A 22 kg monitor console swings through a quarter turn under a fixed, powder-coated steel plate and should stay where it is left. This part lies between that plate and the console's aluminium link, which is 60 mm wide, and turns with the link. On the pivot axis a steel sleeve of 21.9 mm passes through it. A 10 mm stop pin also passes through, 21 mm from the axis and 135° round from the link's long direction. It runs in a curved slot through the plate, 10.4 mm wide and 90° long between the centres of its ends. The console's overhang and a leaning hand tilt the joint with 130 Nm, which presses on one edge of the part with about 3.4 kN. At one end of the swing the slot lies right over that edge. Other pieces can suit its thickness, up to 6 mm. Make 100 a year.

The part must slide on paint without scratching it, and still drag enough to hold the console. Acetal does both: it runs dry, and it starts moving without a jerk. A flat disc with two holes is laser-cut from sheet.

It is 58 mm across, 1 mm inside the link's edges, so it spreads the load as far out as it can without showing. The ring round the sleeve has about 2,240 mm², and a third of it, 750 mm², lies at the pressed edge. Where the plate's slot is over that edge, it takes away 430 mm². If the other 320 mm² take the 3.4 kN, the pressure is 10.6 N/mm². Acetal bears this for years: even 13 N/mm² strains it by only about 1% in 1,000 hours, and the hand leans on it only now and then.

The centre hole is 22.5 mm, 0.6 mm over the sleeve. The pin's hole is 10.4 mm and leaves 2.8 mm of rim. Through it the pin takes the disc round, so all the sliding happens at the steel plate. At 4 mm the disc is stiff enough to stay flat.

CAD program (CadQuery, mm):

```python
"""Friction disc."""

import math
import cadquery as cq


def polar(radius, angle):
    return radius * math.cos(math.radians(angle)), radius * math.sin(math.radians(angle))


POST = (60, 120)
FRICTION_T = 4
CONSOLE_SWING = 90
STOP_PIN_R = 21
STOP_PIN = (10, 32)
PIVOT_SLEEVE = (22, 6)
STOP_PIN_AT = polar(STOP_PIN_R, 90 + CONSOLE_SWING / 2)

disc = (
    cq.Workplane("XY")
    .circle(POST[0] / 2 - 1)
    .circle((PIVOT_SLEEVE[0] + 0.5) / 2)
    .pushPoints([STOP_PIN_AT])
    .circle((STOP_PIN[0] + 0.4) / 2)
    .extrude(FRICTION_T)
)

result = disc
```
